- Keeps a motor coil's wires off the stator iron.
- Datum: the motor axis and one end face of the stack, which is 90 mm long.
- Slot: 5.4 mm wide at radius 18.4, widening evenly to 9.6 at radius 26.3, with R0.6 corners at the bottom. It opens to the bore by a 2.2 mm mouth.
- Inside lie 62 wires of 0.63 mm. A wedge then closes the mouth from within and laps 2.5 mm along each side.
- The nearest coil heads begin 2.5 mm beyond each end face.
- Supply: 560 V DC link.
- Winding about 115 °C in steady running; a cut-out acts at 150 °C.
- Impregnated after winding.
- Yearly need: 18,000.

Every tenth of a millimetre here is taken from copper, so the liner is one sheet thick: 0.25 mm PET, cut flat by laser and folded hot into a channel. The sheet withstands far more than 560 V; its thickness is there for sharp sheet edges and for pushing in.

The channel follows the slot with 0.03 mm all round for resin. Its legs run right up to the tooth tips, so the wedge has its full 2.5 mm to lap.

It is 94 mm long and stands out 2 mm at each end. That keeps wire off the end sheets' edges, and still leaves 0.5 mm under the coil heads.

PET suits about 130 °C continuously. It covers steady running, but time spent near the 150 °C cut-out shortens its life.

The model, in CadQuery:

```python
"""Slot liner. Its legs run up to the tooth tips."""

import math
import cadquery as cq

STACK_L = 90
SLOTS = 12
TOOTH_W = 4.3
SLOT_FROM = 18.4
SLOT_TO = 26.3
SLOT_R = 0.6
SLOT_PITCH = 360 / SLOTS
VARNISH = 0.03
FILM_T, FILM_OVERHANG = 0.25, 2
LINER_FROM = SLOT_FROM + VARNISH


def slope(angle):
    return math.tan(math.radians(angle))


def slot_half_width(x, inset=0):
    """Half the width of a slot between two parallel teeth, at x from the axis."""
    return x * slope(SLOT_PITCH / 2) - (TOOTH_W / 2 + inset) / math.cos(math.radians(SLOT_PITCH / 2))


def slot_outline(start, inset=0, end=SLOT_TO):
    """The slot on +X from start outward, drawn in by inset along its sides and bottom."""
    end -= inset
    near, far = slot_half_width(start, inset), slot_half_width(end, inset)
    return (
        cq.Sketch()
        .polygon([(start, -near), (end, -far), (end, far), (start, near), (start, -near)])
        .vertices(">X")
        .fillet(SLOT_R - inset)
        .reset()
    )


base = cq.Workplane("XY", origin=(0, 0, -FILM_OVERHANG))
length = STACK_L + 2 * FILM_OVERHANG

inside = base.placeSketch(slot_outline(SLOT_FROM, VARNISH + FILM_T)).extrude(length, combine=False)
liner = base.placeSketch(slot_outline(LINER_FROM, VARNISH)).extrude(length, combine=False).cut(inside)

result = liner
```
